Six coils, 60° apart, drive a vacuum pump's rotor from inside. Design one; 6,000 are needed a year.

It fits a steel tooth, 6 mm wide and 14 mm long along the pump's axis, and goes on from the outer end before the tooth enters its yoke. Allow for 0.1 mm of insulation on the tooth. Measured from the pump's axis, the tooth's shoe ends at 14.2 mm and the yoke begins at 22 mm. Midway between two teeth stands a temperature probe, 2.9 mm across, centred at 18.4 mm.

Beyond each end of the tooth 7 mm is free. At the lower end this includes a 0.8 mm circuit board, with two 1.2 mm holes for this coil, 15.8 mm from the axis and 1.2 mm either side of the tooth's centre line.

Winding: 56 turns of 0.25 mm² copper, 2 A at 800 Hz for a few minutes' run-up. Everything is potted in epoxy and works in vacuum.

The winding should fill the slot and still go on as a finished piece. It is wound on a former and impregnated, so it keeps its shape off the tooth.

The opening is 6.4 × 14.4 mm: 0.2 mm on each side for insulation and resin. The sides are 4.5 mm thick and end 7.7 mm from the tooth's centre line. The probe begins at 18.4 × sin 30° − 1.45 = 7.75 mm, so they cannot grow.

Along the tooth the coil takes 5.8 mm, from 14.5 to 20.3 mm off the axis. Its outer edges then reach √(20.3² + 7.7²) = 21.7 mm, just inside the yoke. Copper fills 56 × 0.25 / (4.5 × 5.8) = 54% of the section, which round wire can do.

About 3.1 m of wire has 0.21 Ω and gives off 2² × 0.21 = 0.8 W. Two tails pass through the board and stand out 0.4 mm for soldering. The wire is √(4 × 0.25 / π) = 0.56 mm thick; the model draws each tail 1 mm thick, which is the room in its hole less 0.1 mm all round.

The model, in OpenSCAD:

```openscad
// Motor coil. One pole's coil, with its two tinned tails.
// x points outward from the coil's inner face, COIL_R from the pump's axis; z points up the pump from the tooth's mid-length.

$fn = 96;

PLAY = 0.1;

// the tooth's width and length, the coil's reach beyond the bare tooth, and the board's holes
width = 6;
length = 14;
build = 4.7;
hole = 1.2;

COIL_PLAY = 0.2;  // between a coil and its bare pole, for 0.1 of insulation and the resin
COIL_R = 14.5;
COIL_L = 5.8;
TAIL_R = 15.8;
TAIL_Y = 1.2;
BOARD_T = 0.8;
eps = 0.01;

module rounded_rectangle(x, y, r) {
    offset(r = r)
        square([x - 2 * r, y - 2 * r], center = true);
}

module winding() {
    rotate([90, 0, 90])
        linear_extrude(height = COIL_L)
            difference() {
                rounded_rectangle(width + 2 * build, length + 2 * build, build);
                rounded_rectangle(width + 2 * COIL_PLAY, length + 2 * COIL_PLAY, 0.3);
            }
}

module tail() {
    tail_l = BOARD_T + 0.4;
    translate([0, 0, -tail_l])
        cylinder(r = hole / 2 - PLAY, h = tail_l + eps);
}

union() {
    winding();
    for (y = [-TAIL_Y, TAIL_Y])
        translate([TAIL_R - COIL_R, y, -length / 2 - build])
            tail();
}
```
